Customers swap this toy drone's battery with bare fingers, through an opening in the tail that needs a door. Measure heights from the bay's underside, and y aft from the rotor centre. Two upright grooves take a plate from y 24.2 to 25.4, up to 11.8 mm each side of the centre; the opening between their lips is 21.3 mm wide. From 11.2 mm up, the grooves widen to 12.6 mm each side of the centre and offer a catch.

The circuit board's underside is 12.5 mm up. A socket 7 mm wide hangs 3.2 mm below it and sticks out through the door. Two 1.5 mm leads, 2.5 mm apart, leave the battery at a height of 4.75 mm. Foam ahead of the battery, squeezed by 0.4 mm, keeps it against the door. The battery weighs 11.5 g; in a crash stop of 100 g it pushes aft with 11 N. The door gets opened hundreds of times. 100,000 a year, no mould slides.

The push comes from behind the plate while the fingers work up and down, so I separate the two jobs. The groove lips take the 11 N; two small barbs only keep the door from dropping.

Polypropylene stands repeated bending. Each barb sits on an arm 1 mm wide, freed by a slit. Bending it 0.5 mm over 5.1 mm strains it by 1.5 x 1 x 0.5 / 5.1² = 2.9 %. The barb's underside slopes at 45°, so a pull on the door lets it go.

A notch clears the socket, and a narrower one lets the leads out. Together they weaken the middle of the 1.2 mm plate, so the thumb ledge below also works as a beam. Even alone, at 5.8 mm deep and 1.1 mm thick, it would see about 5 MPa in bending with the push spread over its width. The mould opens along the ledge. Barbs, slits and notches all lie in the outline, and no slide is needed.

The part in CadQuery (millimetres):

```python
"""Battery door, in its place on the drone: z is measured from the floor, and the bay's underside lies at z 16.7."""

import math
import cadquery as cq

BAY_BOTTOM = 16.7
WALL = 1
FIT = 0.1  # a side, between mouldings
BAY_FLOOR = BAY_BOTTOM + WALL
CELL = (20, 38, 7.5)
DOOR_Y, DOOR_HALF_W, DOOR_T = 24.2, 11.8, 1.2  # its inner face, half width and thickness
CATCH_Z, DOOR_BARB, DOOR_ARM = 27.9, 0.6, (1, 23.2)  # the catches; the barbs; width and root of their arms
DOOR_LEDGE = (30, 1.1)  # rear edge and thickness of the thumb ledge
CELL_LEAD_Z = BAY_FLOOR + CELL[2] / 2
CELL_LEAD_WAY = 4.6
BOARD_Z = 29.2
BT2 = (2.5, 6.5, 3.2)
CELL_WIRE_D = 1.5


def make_battery_door():
    # It slides up two grooves, whose lips take the cell's push; two sprung barbs only keep it up, and 5 N on the ledge free it
    (arm, root), (reach, thick) = DOOR_ARM, DOOR_LEDGE
    low, top = BAY_BOTTOM - thick, BOARD_Z - FIT
    ramp = CATCH_Z - 2 * FIT  # the barb's back rises at 45 degrees through the catch's edge
    socket, lead = nose_of(BT2, 2)[1] + 1 + 4 * FIT, CELL_LEAD_Z - CELL_WIRE_D / 2 - 2 * FIT

    half = [(DOOR_HALF_W, low), (DOOR_HALF_W, ramp), (DOOR_HALF_W + DOOR_BARB, ramp + DOOR_BARB),
            (DOOR_HALF_W + DOOR_BARB, ramp + DOOR_BARB + 0.1), (DOOR_HALF_W - 0.1, top)]
    door = (
        cq.Workplane("XZ", origin=(0, DOOR_Y, 0))
        .polyline(half + [(-x, z) for x, z in reversed(half)]).close()
        .extrude(-DOOR_T)
    )

    top_edge = cq.Workplane("XZ", origin=(0, DOOR_Y, top))
    slits = (  # slits behind the arms
        top_edge.rarray(2 * DOOR_HALF_W - 3 * arm, 1, 2, 1)
        .slot2D(2 * (top - root), arm, 90)
        .extrude(-DOOR_T)
    )
    socket_way = top_edge.rect(socket, 2 * (BT2[2] + FIT)).extrude(-DOOR_T).edges("|Y").fillet(0.3)
    lead_way = top_edge.rect(CELL_LEAD_WAY, 2 * (top - lead)).extrude(-DOOR_T).edges("|Y").fillet(0.8)
    door = door.cut(slits).cut(socket_way).cut(lead_way)

    lead_in = [(DOOR_Y, top - 1.2), (DOOR_Y + DOOR_T / 2, top), (DOOR_Y, top)]  # it eases the cell into the foam
    door = door.cut(
        cq.Workplane("YZ").polyline(lead_in).close().extrude(DOOR_HALF_W - 1.5 * arm, both=True)
    )

    # it stops under the lips, and stiffens the plate
    length = reach - DOOR_Y - DOOR_T
    ledge = (
        cq.Workplane("ZX", origin=(0, DOOR_Y + DOOR_T, low + thick / 2))
        .rect(thick, 2 * DOOR_HALF_W)
        .extrude(length, taper=math.degrees(math.atan(0.06 / length)))
        .faces(">Y").edges("|Z").fillet(2.5)
    )
    return door.union(ledge)


def nose_of(series, pins):
    """Length, width and height of a plug's nose."""
    pitch, depth, height = series
    return depth - 1.4, pitch * pins + 1, height - 1.2


result = make_battery_door()
```
